Users watch six spinning tubes through this cover of a bench centrifuge. Origin: rotor axis at the bench; x forward, z up; mm.
- Tubes sweep a 45.5 radius near z 61; caps reach z 97.
- Rim: over a housing ledge that falls in an S from z 39 at x -28 to z 27.8 at x 80. A 1.2 thick rubber strip is glued flush into the rim at each rear corner, behind x -41 and beyond y ±36.
- Hinge: 2.4 pin at x -53, z 42, through a block 60.8 wide; a 0.9 wire leg at y 2 opens it.
- Open stop: the block's rear face, from (-54.5, 51.3) to (-57.4, 26), at 133.5°; the corner above it is rounded to 4.6. The lid arrives with 70 mJ, 25,000 times.
- Latch: a sprung hook, nose at x 74.1, underside z 42.2, on a plate 26 wide.
- Switch: press a lever down to z 25.9 at (33, -51.8), through a slot 9.3 x 3.2 turned 18°.
- A loose tube strikes with 0.75 J.
- Wiped with 70% ethanol. 30,000 a year.

Clear, and tough enough for a loose tube: that points to polycarbonate, injection moulded as a 2 mm dome. The rim follows the ledge 0.2 mm above it.

At the front a notch makes room for the latch. Its upper edge is a lip 17 mm wide, topped at z 41.8, so the hook overlaps it by 1.3 mm with 0.4 mm of play. The switch is worked by a 6 x 2 mm tab, chamfered at its tip so that a lid led aside still finds the slot.

Two knuckles carry the pin in 2.6 mm holes; a groove takes the spring leg. The hard case is the swing against the stop. A heel 24 mm wide is cut to lie flat on the block's rear face when open. From heel to knuckles the rear edge is thickened to more than 3 mm, and the notch corners are rounded to 1 mm, because the blow passes through there. Its life remains to be tested.

The model, in build123d:

```python
"""Lid."""

import math
from functools import cache
from build123d import *

DRAFT, FINE_DRAFT, SHUT_OFF = 1, 0.6, 3
UP = (Align.CENTER, Align.CENTER, Align.MIN)
DOWN = (Align.CENTER, Align.CENTER, Align.MAX)
LEDGE_REAR, LEDGE_FRONT = (-28, 39), (80, 27.8)  # the lid's ledge falls in an S between these (x, z)
BLOCK_HALF, BLOCK_TOP = 30, 51.3
BLOCK_REAR = [(-54.5, BLOCK_TOP), (-57.4, 26)]  # the hinge block's rear face, which stops the open lid
LID_WALL, LID_GAP, GATE_X = 2, 0.2, 2
DOME_ROWS = [(24, 57, 85.3, 62), (50, 53.5, 68.5, 55), (95, 56, 55, 60), (108.5, 38, 38, 45), (108.5, 0, 0, 0)]
HINGE_X, HINGE_Z, LID_OPEN = -53, 42, 133.5
CHEEK_Y, KNUCKLE_L, KNUCKLE_R = BLOCK_HALF + 0.6, 3, 2.8
PIN_D = 2.4
PIN_HEAD_D = 3.6
REAR_NOTCH_Z, HEEL_HALF, HEEL_T = 50.6, 12, 3.2  # the lid's rear edge laps the hinge block's round
BEAD_X, BEAD_HALF, BEAD_Z, REAR_NOTCH_R = (-55.8, -54.5), 33.3, 56, 1  # the rear edge is thicker from heel to knuckles
FRONT_NOTCH_Z = 40.3
LIP_X = 75.4
LIP_Z = 41.8
HOOK = 1.3
TAB_X, TAB_Y, TAB_TURN, TAB_W, TAB_T, TAB_LEAD, TAB_TIP_Z = 33, -51.8, 18, 6, 2, 0.9, 25.9
STRIP_T, STRIP_END_X, STRIP_END_Y = 1.2, -41, 36
COIL_R = 2
COIL_WIRE = 0.9
COIL_TURNS = 22
COIL_PITCH = 0.95
COIL_Y = 12.5
FIXED_LEG_ANGLE = 86
LID_LEG = 12
LID_LEG_ANGLE = 75
COIL_WRAP = 360 * COIL_TURNS + 180 + FIXED_LEG_ANGLE - LID_LEG_ANGLE - LID_OPEN
COIL_L = COIL_PITCH * COIL_WRAP / 360
HINGE = Axis((HINGE_X, 0, HINGE_Z), (0, 1, 0))
TAB_PLANE = Plane((TAB_X, TAB_Y, TAB_TIP_Z)).rotated((0, 0, TAB_TURN))
PIN_PLACES = [Pos(HINGE_X, s * (CHEEK_Y + KNUCKLE_L), HINGE_Z) * Rot(-s * 90, 0, 0) for s in (1, -1)]


def egg(z, rear, front, half, inset=0, full=3.5):
    """A section: half an ellipse in front, a fuller curve behind."""
    points = []
    for k in range(32):
        c, s = -math.cos(k * math.pi / 16), -math.sin(k * math.pi / 16)
        n, reach = (2, front) if c > 0 else (full, rear)
        r = (abs(c) ** n + abs(s) ** n) ** (-1 / n)
        points.append((r * c * (reach - inset), r * s * (half - inset), z))
    return Face(Wire([Edge.make_spline(points, periodic=True, parameters=list(range(33)))]))


def above_ledge(lift):
    (x0, z0), (x1, z1) = LEDGE_REAR, LEDGE_FRONT
    with BuildPart() as room:
        with BuildSketch(Plane.XZ.shift_origin((0, 0, lift))):
            with BuildLine():
                Bezier(LEDGE_REAR, ((2 * x0 + x1) / 3, z0), ((x0 + 2 * x1) / 3, z1), LEDGE_FRONT)
                Polyline(LEDGE_FRONT, (150, z1), (150, 200), (-150, 200), (-150, z0), LEDGE_REAR)
            make_face()
        extrude(amount=120, both=True)
    return room.part


@cache
def dome(inset):
    foot, *reach = DOME_ROWS[0]
    height = DOME_ROWS[-1][0] - foot
    sections = []
    for t in (0.08 * k for k in range(13)):
        z, *row = (sum(math.comb(4, k) * t**k * (1 - t) ** (4 - k) * v for k, v in enumerate(column)) for column in zip(*DOME_ROWS))
        sections.append(egg(z - inset * (z - foot) / height, *(v * (1 - inset / full) for v, full in zip(row, reach))))
    with BuildPart() as form:
        loft(sections)
    return form.part


def lid_notches():
    with BuildPart() as notches:
        with BuildSketch(Plane.YZ.offset(-40)):
            with Locations((0, BLOCK_TOP + 3)):
                Trapezoid(2 * CHEEK_Y + 1.1, 20, 90 - SHUT_OFF, align=(Align.CENTER, Align.MAX))
        extrude(amount=-60)
        with BuildSketch(Plane.XZ):  # the edge follows the hinge block's round
            Polygon((-100, 30), (-40, 30), (-40, REAR_NOTCH_Z + 7.5), (HINGE_X - 0.8, REAR_NOTCH_Z), (-100, REAR_NOTCH_Z), align=None)
        extrude(amount=40, both=True, mode=Mode.INTERSECT)
        fillet([e for e in notches.edges() if abs(e.center().Y) > HEEL_HALF and e.center().Z > REAR_NOTCH_Z - 1], REAR_NOTCH_R)
        with BuildSketch(Plane.YZ.offset(65)):
            with Locations((0, FRONT_NOTCH_Z)):
                Trapezoid(34, 15, 67, align=(Align.CENTER, Align.MAX))
        extrude(amount=60)
    return notches.part


def hook_room():
    with BuildPart() as room:
        with BuildSketch(Plane.XY.offset(LIP_Z)):
            with Locations((LIP_X - HOOK - 0.6, 0)):
                Rectangle(6, 26, align=(Align.MIN, Align.CENTER))
        extrude(amount=6, taper=-SHUT_OFF)
        with Locations((LIP_X, 0, FRONT_NOTCH_Z)):
            Box(4, 26, LIP_Z - FRONT_NOTCH_Z, align=(Align.MIN, Align.CENTER, Align.MIN))
    return room.part


def lid_pin_hole():
    """The running hole in a knuckle, with room outside it for the pin's head."""
    return Solid.make_cylinder(PIN_D / 2 + 0.1, 16, Plane.XY.offset(-KNUCKLE_L - 0.6)) + Solid.make_cone(PIN_HEAD_D / 2 + 0.2, PIN_HEAD_D / 2 + 0.4, 12)


def strip_rebates():
    rebate = Box(20, 30, 2 * STRIP_T, mode=Mode.PRIVATE)
    return [Pos(STRIP_END_X - 10, s * (STRIP_END_Y + 15), LEDGE_REAR[1] + LID_GAP) * rebate for s in (1, -1)]


rim_z = LEDGE_REAR[1] + LID_GAP
crown = dome(0).faces().filter_by(Plane.XY).sort_by(Axis.Z)[-1].center().Z
with BuildPart() as tab:  # works the lid switch; its tip is chamfered at both ends and outside
    with BuildSketch(TAB_PLANE):
        RectangleRounded(TAB_W, TAB_T, 0.3)
    extrude(amount=22, taper=-FINE_DRAFT)
    with BuildSketch(TAB_PLANE):
        with Locations((0, TAB_LEAD)):
            Rectangle(TAB_W - 2 * TAB_LEAD, TAB_T)
    extrude(amount=22, taper=-30, mode=Mode.INTERSECT)
with BuildPart() as ribs:  # the hinge cheeks, the tab, the back of the lip
    with BuildSketch(Plane.XY.offset(rim_z)):
        with Locations((HINGE_X + 2, CHEEK_Y + 1.2), (HINGE_X + 2, -CHEEK_Y - 1.2)):
            Rectangle(6, 2.3)
    extrude(amount=42, taper=-FINE_DRAFT)
    add(tab.part)
    with BuildSketch(Plane.XY.offset(FRONT_NOTCH_Z)):
        with Locations((LIP_X - 2, 0)):
            Rectangle(4, 17.6)
    extrude(amount=10, taper=-DRAFT)
    add(dome(LID_WALL / 2), mode=Mode.INTERSECT)
with BuildPart() as heel:  # lands on the hinge block when the lid is open
    with BuildSketch(Plane.XZ):
        Polygon((-64, REAR_NOTCH_Z), (-52.5, REAR_NOTCH_Z), (-52.5, REAR_NOTCH_Z + HEEL_T + 0.3), (-64, REAR_NOTCH_Z + HEEL_T - 0.3), align=None)
    extrude(amount=HEEL_HALF, both=True)
    top, foot = (Vector(x, 0, z) for x, z in BLOCK_REAR)
    face = Face.make_rect(60, 60, Plane(top, (0, 1, 0), (top - foot).rotate(Axis.Y, -90))).rotate(HINGE, LID_OPEN)
    split(bisect_by=Plane(face), keep=Keep.TOP)
with BuildPart() as lid:
    add(dome(0))
    add(above_ledge(LID_GAP), mode=Mode.INTERSECT)
    add(strip_rebates(), mode=Mode.SUBTRACT)
    with Locations(*PIN_PLACES):
        Cone(KNUCKLE_R - 0.05, KNUCKLE_R - 0.2, KNUCKLE_L + 0.4, align=DOWN)
    add(heel.part)
    with BuildSketch(Plane.XY.offset(HINGE_Z)):  # bead, which bears the swing of the lid against its stop
        Polygon((HINGE_X + 3, 0), (HINGE_X + 3, BEAD_HALF), (BEAD_X[1], BEAD_HALF), (BEAD_X[0], HEEL_HALF), (BEAD_X[0], 0), align=None)
        mirror(about=Plane.XZ)
    extrude(amount=BEAD_Z - HINGE_Z, taper=DRAFT)
    add(dome(LID_WALL), mode=Mode.SUBTRACT)
    add(ribs.part)
    with Locations((LIP_X, 0, FRONT_NOTCH_Z)):  # the lip, with room over it for the hook
        Box(2.5, 17, LIP_Z - FRONT_NOTCH_Z, align=(Align.MAX, Align.CENTER, Align.MIN))
    add([hook_room(), lid_notches()], mode=Mode.SUBTRACT)
    with Locations(*PIN_PLACES):
        add(lid_pin_hole(), mode=Mode.SUBTRACT)
    with Locations(Pos(HINGE_X, COIL_Y - COIL_L / 2, HINGE_Z) * Rot(0, -LID_LEG_ANGLE, 0) * Pos(0, 0, COIL_R + COIL_WIRE / 2)):  # seat of the spring's leg
        Box(2 * LID_LEG, 2 * COIL_WIRE, 3, align=(Align.MIN, Align.CENTER, Align.MAX), mode=Mode.SUBTRACT)
    with Locations((GATE_X, 0, crown)):
        Cone(2.6, 2.2, 0.4, align=UP)  # gate mark

result = lid.part
```
